- Holds the left side of a quadcopter's tilting camera and guards it in crashes. 1,000 a year.
- Datum: on the deck, below the tilt axis, on the camera's centre plane; x left, y aft, z up.
- Camera: side face at x 9.5, with an M2 thread on the tilt axis at z 12.5. Its flat back is 6.4 mm behind the axis; level, its lens reaches 15.2 mm ahead.
- The camera turns from level to 60° up and must stop at both ends. It weighs 9 g and pulls with 0.5 N in a climb.
- A column, 3.5 mm across, stands at (13.5, 6.5) between the deck and a roof at z 25.
- A side plate's front edge is at y 9.9, between x 9.6 and 11.6.
- A propeller disc of 44.5 mm radius turns about (62.7, 13).
- Used outdoors.

A guard that is hit often should bend and spring back, so it is moulded in TPU. It holds on to what is already there: the column's hole is 3.3 mm for a 3.5 mm column, the cheek stands 0.2 mm taller than the bay, and its rear edge presses 0.2 mm into the side plate. So it neither swings nor rattles.

The wall beside the camera is 1.8 mm, with a 2.2 mm hole for the pivot screw; beside the lens, from 2.3 mm ahead of the axis, a recess leaves 1.2 mm. Lugs, 2.5 mm thick at the bottom and 2.7 mm at the top, surround the column; the space between them is open outwards, which saves material and lets a key reach the screw. The column's hole lies across the mould's pull and needs a core of its own.

The front rim stands 0.9 mm ahead of the level lens. Behind the camera a block juts 2.5 mm inwards: its upright face stops the camera at level, its sloping face at 60°.

CAD program (CadQuery, mm):

```python
"""Left cheek. The brief's datum lies at (0, -58.5, 6) here; the axes point the same ways."""

import math
import cadquery as cq

FOOT_T = 3
CHASSIS_T = 3
COLUMN_L = 25
DECK = FOOT_T + CHASSIS_T
ROOF = DECK + COLUMN_L
FRONT_COLUMN = (13.5, -52)
M2_CLEAR = 2.2
TAB_Y = -42.6
TAB_L = 12
TAB_PLAY = 0.2
COLUMN_D = 3.5
PIVOT_Y, PIVOT_Z = -58.5, DECK + COLUMN_L / 2
TILT_RANGE = (0, 60)
CAMERA_W = 19  # 19 mm micro camera, M2 in each side
CAMERA_BACK = 4
CAMERA_COVER_T = 2.4
GUARD_GRIP = 0.2  # the soft cheek's hole is so much tighter than the column, and the cheek so much taller than the bay
GUARD_HOLE, GUARD_TOP = COLUMN_D - GUARD_GRIP, ROOF + GUARD_GRIP
CHEEK_T, CHEEK_WALL, CHEEK_LUG_T, CHEEK_EDGE, CHEEK_RECESS_T = 4.3, 1.8, 2.5, 0.8, 0.6
CHEEK_REAR = TAB_Y - TAB_L / 2 + TAB_PLAY  # presses on the side plate's edge, so that neither swings nor rattles
CHEEK_PROFILE = [(CHEEK_REAR, DECK, 0), (CHEEK_REAR, GUARD_TOP, 0), (-56, GUARD_TOP, 0), (-74.6, 28.6, 7), (-74.6, 16, 5), (-57.5, DECK, 3)]
CHEEK_RECESS = [(-60.8, 27.8, 1), (-72.2, 26.5, 4.8), (-72.2, 17.3, 2.8), (-60.8, 10.7, 1)]
CHEEK_POCKET = [(-47, DECK + CHEEK_LUG_T, 0), (-47, ROOF - CHEEK_LUG_T, 0), (-56, ROOF - CHEEK_LUG_T, 0), (-72.2, 26.5, 4.8),
                (-72.2, 17.3, 2.8), (-57, DECK + CHEEK_LUG_T, 2)]
CHEEK_PLAN = [(CAMERA_W / 2, -76, 0), (CAMERA_W / 2 + CHEEK_T, -76, 0), (CAMERA_W / 2 + CHEEK_T, -61.5, 0), (16.6, -55.5, 2),
              (16.6, -50.3, 1), (15.2, CHEEK_REAR, 0), (CAMERA_W / 2, CHEEK_REAR, 0)]
CHEEK_SLOT_Y, CHEEK_SLOT_L = -64.5, 6
TILT_STOP_L = 2.5  # the two faces of a block behind the camera end its tilt


def outline(corners):
    """A sketch through corners (x, y, radius)."""
    points = [corner[:2] for corner in corners]
    sketch = cq.Sketch().polygon(points + points[:1])
    for x, y, radius in corners:
        if radius:
            sketch = sketch.reset().vertices(cq.selectors.NearestToPointSelector((x, y, 0))).fillet(radius)
    return sketch.reset()


def make_left_cheek():
    inner = cq.Workplane("YZ", origin=(CAMERA_W / 2, 0, 0))
    back, rear, slope = CAMERA_BACK + CAMERA_COVER_T, CHEEK_REAR, math.tan(math.radians(TILT_RANGE[1] / 2))

    plan = cq.Workplane("XY").placeSketch(outline(CHEEK_PLAN)).extrude(ROOF + 1)
    cheek = inner.placeSketch(outline(CHEEK_PROFILE)).extrude(2 * CHEEK_T).intersect(plan)
    cheek = (
        cheek.edges()
        .filter(lambda e: e.BoundingBox().ymax < CHEEK_PLAN[2][1] + 0.1 and e.BoundingBox().xlen < 0.1)
        .fillet(CHEEK_EDGE)
    )

    pocket = inner.workplane(offset=CHEEK_WALL).placeSketch(outline(CHEEK_POCKET)).extrude(2 * CHEEK_T)
    recess = inner.placeSketch(outline(CHEEK_RECESS)).extrude(CHEEK_RECESS_T)
    screws = (
        inner.pushPoints([(PIVOT_Y, PIVOT_Z)]).circle(M2_CLEAR / 2)
        .pushPoints([(CHEEK_SLOT_Y, PIVOT_Z)]).slot2D(CHEEK_SLOT_L, M2_CLEAR)
        .extrude(CHEEK_WALL)
    )
    stop = (
        inner.polyline([(PIVOT_Y + back, DECK), (rear, DECK), (rear, PIVOT_Z + (rear - PIVOT_Y - 2 * back) * slope),
                        (PIVOT_Y + back, PIVOT_Z - back * slope)])
        .close()
        .extrude(-TILT_STOP_L)
    )
    column = cq.Workplane("XY").pushPoints([FRONT_COLUMN]).circle(GUARD_HOLE / 2).extrude(ROOF + 1)
    return cheek.cut(pocket).cut(recess).cut(screws).union(stop).cut(column)


result = make_left_cheek()
```
